The hollow base of an industrial robot is open underneath so that its cables can be fitted. This part closes it afterwards.

- The opening is 484 mm across. Round it, a 528 mm recess faces down, 53 mm above the floor plate that the base's feet stand on.
- Twelve M6 threads lie on a 512 mm circle, the first on the base's x axis.
- A foam ring, 485 to 497 mm across and 3 mm thick, lies in a groove 2 mm deep inside the screws. It must be squeezed evenly.
- A drain and breather plug with an M16 x 1.5 thread, 10 mm long, and a thin nut must fit, to let condensation out. The water enters at the thread's end.
- There is no load but the foam's. The site is a factory floor with splashing water, IP65.
- 600 a year.

This is a flat lid with no load to speak of, so I cut it by laser from 3 mm S235 and powder-coat it. No press tool is worth buying for 600 discs.

The disc is 526 mm across, which leaves 1 mm all round in the recess. At 3 mm thick it stays 50 mm off the floor plate, and the boss under it 42 mm.

Twelve 6.6 mm holes match the threads. The screws stand 134 mm apart round the circle, and the sheet bears on the casting beside the foam. The groove therefore sets the squeeze at 1 mm, however hard the screws are tightened.

A 16.5 mm hole, 60 mm from the centre, leads to the drain plug. It is well inside the foam ring, so the only other way through the lid is sealed by the plug's own ring and the weld round its boss.

The plug screws from below into a steel boss under this hole, 25 mm across and 8 mm high, threaded M16 x 1.5 right through. Its thread ends 1 mm under the lid's inner face, so the water runs out. If the plug sat in the bare sheet, its thread would end 7 mm above that face, and about 1.3 litres would gather before any water ran out.

The boss is welded on all round before coating, while an M16 x 1.5 screw through the hole keeps it in line. Its thread is plugged while the lid is coated. The drain plug needs no nut here, so I ask the base's designer to take the thin nut off the parts list.

CAD program (FreeCAD, mm):

```python
"""Belly plate. Shuts the base from below, once the harness is in. z = 0 is the sheet's underside, 50 mm above the floor plate, and z points up into the base"""

import math
import FreeCAD as App
import Part
from FreeCAD import Vector


def polar(r, angle):
    return r * math.cos(math.radians(angle)), r * math.sin(math.radians(angle))


def circle_of(d, count, start=None):
    """Points on a circle, straddling its x axis unless a first angle is given."""
    return [polar(d / 2, (180 / count if start is None else start) + 360 * k / count) for k in range(count)]


CLEAR = {3: 3.4, 4: 4.5, 5: 5.5, 6: 6.6, 8: 9, 10: 11, 12: 13.5, 16: 17.5, 24: 26}
BELLY_SHEET = 3
BELLY_D = 526
BELLY_POINTS = circle_of(BELLY_D - 14, 12, 0)


def pierced(disc, thickness, *holes):
    """A flat piece with holes (points, diameter)."""
    part = disc.extrude(Vector(0, 0, thickness))
    drills = [Part.makeCylinder(d / 2, thickness + 2, Vector(x, y, -1)) for points, d in holes for x, y in points]
    return part.cut(drills)


def disc(d):
    return Part.Face(Part.Wire(Part.makeCircle(d / 2)))


BELLY_DRAIN, FITTING_HOLE = (-60, 0), 16.5  # the drain lets condensation out
DRAIN_BOSS = (25, 8, 14.5)  # welded on under the drain, so that the plug's thread ends below the inner face: across, high, core of its M16 x 1.5 thread

sheet = pierced(disc(BELLY_D), BELLY_SHEET, (BELLY_POINTS, CLEAR[6]), ([BELLY_DRAIN], FITTING_HOLE))
boss = pierced(disc(DRAIN_BOSS[0]), DRAIN_BOSS[1], ([(0, 0)], DRAIN_BOSS[2]))
result = sheet.fuse(boss.translated(Vector(*BELLY_DRAIN, -DRAIN_BOSS[1]))).removeSplitter()
Part.show(result)
```
